- Body and bumper of an indoor quadcopter, in one piece. It keeps walls away from four rotors and covers the electronics.
- Datum: craft's centre, z up from the floor, nose toward -x.
- Rotors: 120 mm from the centre, on the diagonals; blades 133 mm across sweep z = 54 to 62.
- It rests on four arms, 3 mm wide, along the diagonals, tops at z = 38.
- Inside: a frame of radius 25, wires that rise beside it up to 27.2 mm from the centre, and wires and aerial up to z = 61. The frame's key is 10 mm wide and reaches x = -33, top at z = 41.2.
- Four holding clips: plates 8.6 long and 11 wide, centred 31.2 mm out on the arms, tops at z = 48.
- Carton: 380 x 380 x 100 mm inside.
- No more than 25 g; 100,000 a year.

At 25 g for something this wide, only foam will do. I take bead foam of 40 g/l, fused in a steam-chest mould: about 480 cm³ gives 19 g.

Each rotor gets a ring 8.5 mm thick and 17 mm high, from z = 44 to 61. The blades' leading edges and the hubs stand up to 1 mm above it. The rings are slightly oval and leave 6 mm beyond the tips at the tightest place. The whole measures 337 mm along a side, so the carton has room for padding.

The mould parts at the rings' belt, z = 52.5, and the walls lean at least 2° away from it both ways. Webs about 5 mm thick fill the gaps between rings at the nose and both sides.

The fuselage is hollowed from below by a round room of 28.5 mm radius, domed inside, which clears the frame and its wires and saves foam. Four pockets take the clips with 0.1 mm for glue, and a notch takes the key with 0.3 mm of play.

At the belly, the pockets' corners nearest the hull's sides come close to the outside. The plain fuselage would leave 1.2 mm of foam there at the front and 2.8 mm at the rear, and beads 2 to 3 mm across won't fill that soundly. So a round boss stands outside each of these four corners and leaves 5 mm, as thick as the webs. It widens from the belly up to the belt, so that it leaves the mould, and slopes back into the fuselage above. The four add a little less than 1 cm³.

The part in build123d (millimetres):

```python
"""Hull."""

import functools
import math
from bisect import bisect
from itertools import accumulate
from build123d import *

HEADING = 45
DRAFT = 1
WALL = 1.2
UP = (Align.CENTER, Align.CENTER, Align.MIN)
RING_C, RING_IN, RING_OUT, OVAL = 84, 76, 84.5, 5
BELT_Z, RING_H, RING_EDGE = 52.5, 17, 2.8  # the belt is the parting line
FOAM_DRAFT = 2
SETBACK = 0.4  # of fuselage and rims behind the rings' faces
CROTCH, CROTCH_R, TAIL_NOTCH_R = 119, 1.2, 9  # where neighbouring rings part
WEB_T = 5
RIM_W, RIM_UP, RIM_DOWN = 7.5, 4.5, 7.5
SIDE_RIM, FRONT_RIM = 148, 160  # the rims' waists, from the middle
FLANK_DRAFT = 3
BAR_R, BAR_ROOT = (115, 88), 24  # the side bars straighten toward the fuselage, the front ones more, and end inside it
STUB_ANGLE, STUB_END = 13, 81  # so do the rings at nose and tail
FUSELAGE = [  # x, half width of the roof, crown, fullness, depth of the valley, depth of the keel
    (-117, 20, 60.5, 3.5, 0, 4), (-107, 17, 64, 3, 0, 4.5), (-95, 14, 68.5, 2.6, 0, 6), (-78, 15, 74, 2.6, 0, 8), (-60, 19, 79, 2.4, 0, 15),
    (-40, 27, 84, 2.3, 0, 30), (-20, 32.5, 87, 2.3, 0, 34), (0, 34.5, 88, 2.3, 0, 34), (20, 34, 86, 2.3, 0, 34), (40, 31, 81.5, 2.4, 0, 30),
    (60, 25, 77, 2.6, 0, 15), (80, 20, 74, 3, 2, 8), (100, 20, 72, 3.5, 5, 5.5), (120, 26, 68, 4, 6.5, 4), (138, 38, 60.5, 5, 4, 4),
]
KEEL_FULLNESS = 3
BELLY_L, BELLY_RAMP = 90, 42
SPINE_Z, SPINE_TO, SPINE_RUNOUT = 48, 85, 25  # the flat under nose and tail
ROOM_R, ROOM_TOP, ROOM_EDGE = 28.5, 79, 24  # for frame and board
VENT_D, VENT_DEPTH, VENT_UP, VENT_PITCH, VENTS = 4, 0.2, 3, 28, 7  # the marks of the steam vents, on both faces of each ring
KEY_W, KEY_TO, KEY_PLAY = 10, 33, 0.3  # the frame's key, in a notch toward the nose
BOSS_AT, BOSS_R = (21.2, 26), 8.6  # these leave 5 of foam outside the clip pockets' corners at the belly
GLUE = 0.1
ARM = 3
ARM_Z = 36.5
ARM_TOP = ARM_Z + ARM / 2
BELLY_Z = ARM_TOP  # the hull rests on the arms
CLIP_AT = 31.2
CLIP_L = 8.6
CLIP_W = 11
CLIP_TOP = 48
DISC_RIM = 1.5
DECK_Z = ARM_TOP + 0.5


def lean(angle):
    return math.tan(math.radians(angle))


def turned(x, y, angle):
    c, s = math.cos(math.radians(angle)), math.sin(math.radians(angle))
    return x * c - y * s, x * s + y * c


def drafted(sketch, height, angle=DRAFT):
    """The sketch raised by height (lowered, if that is negative), with every wall leaning in."""
    way = (0, 0, math.copysign(1, height))
    with BuildPart() as prism:
        extrude(sketch, amount=abs(height), dir=way)
        draft([f for f in prism.faces() if abs(f.normal_at().Z) < 0.5], Plane((0, 0, sketch.faces()[0].center().Z), z_dir=way), angle)
    return prism.part


def block(x0, x1, y0, y1, z, height, angle=DRAFT):
    """A drafted block on the rectangle x0 to x1, y0 to y1 at level z."""
    with BuildSketch(Plane.XY.offset(z)) as foot:
        with Locations((x0, y0)):
            Rectangle(x1 - x0, y1 - y0, align=Align.MIN)
    return drafted(foot.sketch, height, angle)


def turned_body(*profile):
    """The profile of (radius, height) points, revolved about z."""
    with BuildPart() as body:
        with BuildSketch(Plane.XZ):
            Polygon(*profile, align=None)
        revolve(axis=Axis.Z)
    return body.part


@functools.cache
def outlines(size):
    """The four rings' outlines, size from their centres along x and y."""
    corners = [(size, -OVAL), (-OVAL, size), (-size, OVAL), (OVAL, -size)]
    with BuildSketch() as oval:
        with BuildLine():
            for k in range(4):
                RadiusArc(corners[k], corners[(k + 1) % 4], -(size + OVAL * (-1) ** k))
        make_face()
    return [oval.face().translate((RING_C, RING_C)).rotate(Axis.Z, 90 * k) for k in range(4)]


def fuselage_row(x):
    """The sizes at x, on smooth curves through the rows of FUSELAGE."""
    k = min(max(bisect([r[0] for r in FUSELAGE], x) - 1, 0), len(FUSELAGE) - 2)
    before, a, b, after = (FUSELAGE[min(max(i, 0), len(FUSELAGE) - 1)] for i in range(k - 1, k + 3))
    step = b[0] - a[0]
    t = (x - a[0]) / step
    rate = lambda p, q, i: (q[i] - p[i]) / (q[0] - p[0])
    return [(1 + 2 * t) * (1 - t) ** 2 * a[i] + t * t * (3 - 2 * t) * b[i] + step * t * (1 - t) * ((1 - t) * rate(before, b, i) - t * rate(a, after, i)) for i in range(1, 6)]


def spaced(fine):
    """Twenty-five points at even steps along the line through the fine ones."""
    run = [0, *accumulate((b - a).length for a, b in zip(fine, fine[1:]))]
    spots = [(bisect(run, s := run[-1] * k / 24) - 1, s) for k in range(1, 24)]
    return [fine[0], *(fine[i] + (fine[i + 1] - fine[i]) * ((s - run[i]) / (run[i + 1] - run[i])) for i, s in spots), fine[-1]]


HALF_TURN = [(math.cos(k * math.pi / 400), math.sin(k * math.pi / 400) if k < 400 else 0) for k in range(401)]


@functools.cache
def fuselage_points(x):
    """The section at x above the belt: a roof of the row's fullness, blended into two flanks that follow the rings' bores."""
    half, crown, n, valley, _ = fuselage_row(x)
    along = abs(x) - RING_C - OVAL
    bulge = -math.copysign(OVAL, along)
    radius = RING_IN + SETBACK + bulge
    reach = math.sqrt(radius ** 2 - min(abs(along), radius - 3) ** 2)
    flank, slope, high = RING_C + bulge - reach, lean(FLANK_DRAFT) * radius / reach, crown - BELT_Z
    fine = []
    for c, s in HALF_TURN:
        roof = ((abs(c) / half) ** n + (s / high) ** n) ** (1 / n)
        r = (roof ** 16 + ((abs(c) + slope * s) / flank) ** 16) ** (-1 / 16)
        dip = max(valley, 0) * math.exp(-(1.7 * r * c / flank) ** 4)
        fine.append(Vector(x, r * c, BELT_Z + r * s * (1 - dip / high)))
    return spaced(fine)


def keel_points(x, half):
    """The section at x below the belt."""
    deep, power = fuselage_row(x)[-1], 2 / KEEL_FULLNESS
    return spaced([Vector(x, -math.copysign(abs(c) ** power, c) * (half - drop * lean(FOAM_DRAFT)), BELT_Z - drop) for c, s in HALF_TURN for drop in [deep * s ** power]])


def fuselage_section(x, proud):
    """The section's outline, standing proud of the foam by so much."""
    here, ahead, behind = (fuselage_points(x + dx) for dx in (0, -1, 1))
    roof = []
    for k, p in enumerate(here):
        normal = (here[min(k + 1, 24)] - here[max(k - 1, 0)]).cross(behind[k] - ahead[k]).normalized()
        out = Vector(0, normal.Y, normal.Z if 0 < k < 24 else 0)
        roof.append(p + out * (proud / out.length ** 2))
    return Wire([Edge.make_spline(points, parameters=list(range(25))) for points in (roof, keel_points(x, roof[0].Y))])


@functools.cache
def fuselage(proud=0.0):
    first, last = FUSELAGE[0][0], FUSELAGE[-1][0]
    return Solid.make_loft([fuselage_section(first + (last - first) * k / 40, proud) for k in range(41)])


def nested(radius, ring, across):
    """Where a circle of that radius between two rings' arcs touches them: past their centres, and across."""
    share = radius / (ring + radius)
    return math.sqrt((ring + radius) ** 2 - across ** 2) * (1 - share), across * share


def inner_outline():
    """The four bores, which open into each other where the fuselage stands, and the wedge in each side bar."""
    along, across, bore, width = RING_C + OVAL, RING_C - OVAL, RING_IN - OVAL, RING_OUT - RING_IN
    waist, far = RING_C - RING_IN, RING_C + RING_IN
    dx, dy = turned(0, -bore, STUB_ANGLE)
    stub = (STUB_END, across + dy - (along + dx - STUB_END) * lean(STUB_ANGLE))
    # The wedge's tip is a small circle that touches both bars
    front, rear = (r + width + CROTCH_R for r in BAR_R)
    span = sum(BAR_R) + 2 * waist
    ahead = (span ** 2 + front ** 2 - rear ** 2) / (2 * span)
    tip = Vector(ahead - waist - BAR_R[0], along - math.sqrt(front ** 2 - ahead ** 2))
    with BuildSketch() as outline:
        with BuildLine():
            touches = []
            for way, radius in zip((-1, 1), BAR_R):
                root = [(way * (waist + radius - math.sqrt(r ** 2 - (along - BAR_ROOT) ** 2)), BAR_ROOT) for r in (radius, radius + width)]
                touches.append(tip + (Vector(way * (waist + radius), along) - tip).normalized() * CROTCH_R)
                points = [(way * x, y) for x, y in ((along + dx, across + dy), (far, across), (across, far), (waist, along))] + root[:1]
                Line((way * stub[0], stub[1]), points[0])
                for k, r in enumerate((bore, RING_IN + OVAL, bore, radius)):
                    RadiusArc(points[k], points[k + 1], -way * r)
                Line(*root)
                RadiusArc(root[1], touches[-1], way * (radius + width))
            RadiusArc(*touches, CROTCH_R)
            mirror(about=Plane.XZ)
            for way in (-1, 1):
                Line((way * stub[0], stub[1]), (way * stub[0], -stub[1]))
        make_face()
        fillet([v for v in outline.vertices() if abs(abs(v.Y) - BAR_ROOT) < 0.01 or abs(abs(v.X) - STUB_END) < 0.01 and abs(v.Y) < BAR_ROOT], RING_EDGE + 0.7)
    return outline.sketch


@functools.cache
def rings():
    """Four rings, joined at nose, tail and both sides, widest at the belt."""
    along, across, ring = RING_C + OVAL, RING_C - OVAL, RING_OUT - OVAL
    reach = math.hypot(CROTCH - along, across)
    x, y = turned(math.sqrt(reach ** 2 - ring ** 2), 0, math.degrees(math.atan2(across, along - CROTCH) - math.asin(ring / reach)))
    tail = nested(TAIL_NOTCH_R, ring, across)
    bores = inner_outline()
    with BuildSketch(Plane.XY.offset(BELT_Z)) as plan:
        with BuildLine():
            for angle in (0, 90, 180, 270):
                touch = (CROTCH + x, y) if angle else (along + tail[0], tail[1])
                ends = [turned(touch[0], side * touch[1], angle) for side in (-1, 1)]
                if angle:
                    FilletPolyline(ends[0], turned(CROTCH, 0, angle), ends[1], radius=CROTCH_R)
                else:
                    RadiusArc(*ends, TAIL_NOTCH_R)
                for side, end in zip((-1, 1), ends):
                    RadiusArc(end, turned(RING_C + RING_OUT, side * across, angle), -side * ring)
                RadiusArc(turned(RING_C + RING_OUT, across, angle), turned(across, RING_C + RING_OUT, angle), -RING_OUT - OVAL)
        make_face()
        add(bores, mode=Mode.SUBTRACT)
    with BuildPart() as frame:
        add(drafted(plan.sketch, RING_H / 2, FOAM_DRAFT))
        fillet(frame.faces().sort_by(Axis.Z)[-1].edges(), RING_EDGE)
        mirror(about=Plane.XY.offset(BELT_Z))
    return frame.part


def bridge(waist):
    """The low rim from ring to ring on the +x side, and the thin web behind it."""
    along, across, ring = RING_C + OVAL, RING_C - OVAL, RING_OUT - OVAL
    radius = (across ** 2 + (waist - along) ** 2 - ring ** 2) / (2 * (ring + along - waist))
    centre = waist + radius
    half = math.degrees(math.atan2(across, centre - along))
    start = Plane((centre, 0, BELT_Z), x_dir=(*turned(-1, 0, -half), 0), z_dir=(*turned(0, 1, -half), 0))
    a, b = radius + SETBACK, radius + SETBACK + RIM_W
    up, down = RIM_UP * lean(FOAM_DRAFT), RIM_DOWN * lean(FOAM_DRAFT)
    with BuildPart() as span:
        with BuildSketch(start) as section:
            Polygon((a, 0), (a + down, -RIM_DOWN), (b - down, -RIM_DOWN), (b, 0), (b - up, RIM_UP), (a + up, RIM_UP), align=None)
            fillet([v for v in section.vertices() if abs(v.Y) > 1], RING_EDGE)
        revolve(axis=Axis((centre, 0, 0), (0, 0, 1)), revolution_arc=2 * half)
        with BuildSketch(Plane.XY.offset(BELT_Z)):
            Polygon((along, -across), (centre, 0), (along, across), align=None)
            with Locations((centre, 0)):
                Circle(a + RIM_W / 2, mode=Mode.SUBTRACT)
            with Locations((along, across), (along, -across)):
                Circle((RING_IN + RING_OUT) / 2 - OVAL, mode=Mode.SUBTRACT)
        extrude(amount=WEB_T / 2, both=True)
    return span.part


def underside():
    """The air under belly and spine."""
    half = [(BELLY_L / 2, BELLY_Z), (BELLY_L / 2 + (SPINE_Z - BELLY_Z) / lean(BELLY_RAMP), SPINE_Z), (SPINE_TO, SPINE_Z),
            (SPINE_TO + SPINE_RUNOUT, BELT_Z - RING_H / 2 - 1), (SPINE_TO + SPINE_RUNOUT, 0)]
    with BuildPart() as air:
        with BuildSketch(Plane.XZ):
            Polygon(*half[::-1], *[(-x, z) for x, z in half], align=None)
        extrude(amount=RING_C / 2, both=True)
    return air.part


def tail_fork():
    """The air between the two ridges of the tail."""
    with BuildSketch(Plane.XY.offset(BELT_Z - 5)) as fork:
        with Locations((RING_C + OVAL, 0)):
            Rectangle(RING_IN - 15, RING_OUT, align=(Align.MIN, Align.CENTER))
        add(outlines(RING_OUT - SETBACK), mode=Mode.SUBTRACT)
        fillet(fork.vertices().sort_by(Axis.X)[0], TAIL_NOTCH_R + SETBACK)
    return drafted(fork.sketch, 30, -FOAM_DRAFT)


@functools.cache
def hull_skin():
    boss = turned_body((0, BELLY_Z - 1), (BOSS_R, BELLY_Z - 1), (BOSS_R + (BELT_Z - BELLY_Z + 1) * lean(FOAM_DRAFT), BELT_Z), (0, BELT_Z + BOSS_R))
    with BuildPart() as skin:
        add(rings())
        add([bridge(SIDE_RIM).rotate(Axis.Z, 90), bridge(SIDE_RIM).rotate(Axis.Z, -90), bridge(FRONT_RIM).rotate(Axis.Z, 180)])
        # Webs in the side bars' wedges
        with BuildSketch(Plane.XY.offset(BELT_Z)):
            root = BAR_ROOT - 2
            Polygon((0, RING_C), (-root, BAR_ROOT), (-root, -BAR_ROOT), (0, -RING_C), (root, -BAR_ROOT), (root, BAR_ROOT), align=None)
        extrude(amount=WEB_T / 2, both=True)
        add(fuselage() - tail_fork())
        # Bosses outside the clip pockets' corners, widest at the belt
        with GridLocations(2 * BOSS_AT[0], 2 * BOSS_AT[1], 2, 2):
            add(boss)
        add(underside(), mode=Mode.SUBTRACT)
    return skin.part


def hull_room():
    """The room for frame and board, open below."""
    with BuildPart() as room:
        with Locations((0, 0, BELLY_Z - 1)):
            Cone(ROOM_R, ROOM_R - (ROOM_TOP - BELLY_Z) * lean(FOAM_DRAFT), ROOM_TOP - BELLY_Z + 1, align=UP)
        fillet(room.faces().sort_by(Axis.Z)[-1].edges(), ROOM_EDGE)
    return room.part


def vent_places():
    """Planes on the outer and inner face of each ring, spaced evenly about the line of its arm; their z points out of the foam."""
    places = []
    for size, way in ((RING_OUT, 1), (RING_IN, -1)):
        outline = outlines(size)[0].outer_wire()
        middle = outline.param_at_point(outline.closest_points((2 * RING_C, 2 * RING_C))[0])
        for k in range(VENTS):
            along = (middle + (k - (VENTS - 1) / 2) * VENT_PITCH / outline.length) % 1
            spot, out = outline @ along, (outline % along).cross(Vector(0, 0, 1))
            out *= way * math.copysign(1, out.dot(spot - Vector(RING_C, RING_C)))
            face = Plane(spot - out * VENT_UP * lean(FOAM_DRAFT) + (0, 0, BELT_Z + VENT_UP), z_dir=out + (0, 0, lean(FOAM_DRAFT)))
            places += [Rot(0, 0, 90 * ring) * face.location for ring in range(4)]
    return places


@functools.cache
def make_hull():
    """The skin, less the room, a pocket for each clip, the notch for the frame's key and the vents' marks."""
    pocket = block(ROOM_R - 3, CLIP_AT + CLIP_L / 2 + GLUE, -CLIP_W / 2 - GLUE, CLIP_W / 2 + GLUE, CLIP_TOP, BELLY_Z - 1 - CLIP_TOP, -FOAM_DRAFT)
    roof, half = DECK_Z + WALL + DISC_RIM + KEY_PLAY, KEY_W / 2 + KEY_PLAY
    notch = block(-KEY_TO - KEY_PLAY, 3 - ROOM_R, -half, half, roof, BELLY_Z - 1 - roof, -FOAM_DRAFT)
    mark = turned_body((0, -VENT_DEPTH), (VENT_D / 2 - VENT_DEPTH, -VENT_DEPTH), (VENT_D / 2 + VENT_DEPTH, VENT_DEPTH), (0, VENT_DEPTH))
    marks = [place * mark for place in vent_places()]
    with BuildPart() as hull:
        add(hull_skin())
        add([hull_room(), notch], mode=Mode.SUBTRACT)
        with PolarLocations(0, 4, HEADING):
            add(pocket, mode=Mode.SUBTRACT)
        add(marks, mode=Mode.SUBTRACT)
    return hull.part


result = make_hull()
```
